A moulded polycarbonate pump impeller needs its front closed, with an inlet eye that seals against the casing. Datum: the motor end of the impeller's hub.
- Impeller: 74 mm across; six vanes, 2 mm thick where they leave the disc at 13 and drafted 0.6 degrees a side, on arcs through radius 19 at 0 degrees, 28 at -49 and 35.3 at -79. Their tops fall from 20.5 at radius 17 to 18.0 at radius 37, with weld ridges on them.
- Casing floor: underside at 23.2, 0.8 thick, with a 38.8 mm hole.
- Loose wear ring on that floor: 1 mm thick, bore 38.4, outside 45. The cover runs on it with up to 80 N and keeps it centred.
- Flow to 125 l/min through the eye, around a 17 mm hub.
- 3450 rpm, coolant to 60 °C.
- 25,000 a year.

The cover is welded to the vanes, so it has to be polycarbonate too, and at this number it is moulded. Its wall is 2 mm, sloped like the vane tops.

Six grooves, 2.05 to 2.1 mm wide and 0.5 deep, follow the vanes and share their draft; the vane tops are 1.85 to 1.9 thick there. They locate the cover and give the melted ridges 0.1 mm a side to flow into.

The eye is 34 mm. Less the hub it leaves 680 mm², so 125 l/min enters at 3.1 m/s; a 0.8 mm radius eases the turn into the vanes. Around the eye a neck of 38 mm reaches to 24.6, through the casing's hole. It has 0.2 mm a side in the wear ring, which it centres, and 0.4 in the steel, which it must not touch.

A flat face at 22.2, out to 43 mm, runs on the ring. It bears on 294 mm², so 80 N gives 0.27 MPa.

CAD program (OpenSCAD, mm):

```openscad
// Impeller cover.

$fn = 180;

WALL = 2;  // mouldings
MOULD_DRAFT = 0.6;
PITCH = 24;
BOWL_T = 0.8;
IMPELLER_D = 74;
DISC_AT = 11;
EYE_D = 34;
EYE_TOP = 24.6;
WEAR_T = 1;
EYE_FACE_D = 43;
VANES = 6;
VANE = [[19, 0], [28, -49], [35.3, -79]];  // swept back, 20 degrees at both ends
VANE_TIP_W = 4.5;
VANE_EYE_W = 7;
WELD_DEPTH = 0.5;
WELD_GROOVE = 2.2;

function polar(r, angle) = r * [cos(angle), sin(angle)];
function unit(v) = v / norm(v);
function heading(v) = atan2(v.y, v.x);

// An arc of the given radius in the corner p, from the side towards a to the side towards b.
function fillet(a, p, b, radius, steps = 24) =
    let (
        u = unit(a - p),
        v = unit(b - p),
        half = acos(u * v) / 2,
        c = p + unit(u + v) * radius / sin(half),
        from = heading(p + u * radius / tan(half) - c),
        to = heading(p + v * radius / tan(half) - c)
    )
    [for (i = [0 : steps]) c + polar(radius, from + (to - from) * i / steps)];

// The centre of the circle through three points.
function arc_centre(a, b, c) =
    let (u = b - a, v = c - a)
    a + [v.y * (u * u) - u.y * (v * v), u.x * (v * v) - v.x * (u * u)] / (2 * cross(u, v));

// A body of revolution about z through corners (r, z).
module turned(corners) {
    rotate_extrude() polygon(corners);
}

// Evenly spaced vanes on an arc through three polar points, narrowing upwards.
module vanes(curve, count, width, height) {
    points = [for (p = curve) polar(p[0], p[1])];
    centre = arc_centre(points[0], points[1], points[2]);
    radius = norm(points[0] - centre);
    start = heading(points[2] - centre);
    end = heading(points[0] - centre);
    low = width / 2;
    high = low - height * tan(MOULD_DRAFT);

    for (i = [0 : count - 1])
        rotate(i * 360 / count)
            translate(centre) {
                rotate(start)
                    rotate_extrude(angle = end - start)
                        translate([radius, 0])
                            polygon([[-low, 0], [low, 0], [high, height], [-high, height]]);
                for (a = [start, end])
                    rotate(a)
                        translate([radius, 0, 0])
                            cylinder(h = height, r1 = low, r2 = high);
            }
}

// The cover's underside from eye to rim, or a line that lies so much higher.
function cover_line(rise) = [
    [EYE_D / 2, DISC_AT + WALL + VANE_EYE_W + rise],
    [IMPELLER_D / 2, DISC_AT + WALL + VANE_TIP_W + rise]
];

module impeller_vanes(width) {
    intersection() {
        translate([0, 0, DISC_AT + WALL])
            vanes(VANE, VANES, width, VANE_EYE_W + WALL);
        turned([each cover_line(WELD_DEPTH), [IMPELLER_D / 2, 0], [EYE_D / 2, 0]]);
    }
}

eye = cover_line(0)[0].x;
throat = cover_line(0)[0].y;
rim = cover_line(0)[1];
neck = eye + WALL;
edge = EYE_FACE_D / 2;
face = PITCH - BOWL_T - WEAR_T;
root = throat + WALL - (edge + 1 - eye) * (VANE_EYE_W - VANE_TIP_W) / (rim.x - eye);
eye_top = [eye - 0.05, EYE_TOP];

difference() {
    turned([
        each fillet(eye_top, [eye, throat], rim, 0.8),
        rim,
        cover_line(WALL)[1],
        [edge + 1, root],
        [edge, face],
        [neck, face],
        [neck, EYE_TOP],
        eye_top
    ]);
    impeller_vanes(WELD_GROOVE);  // grooves locate the vanes for welding
}
```
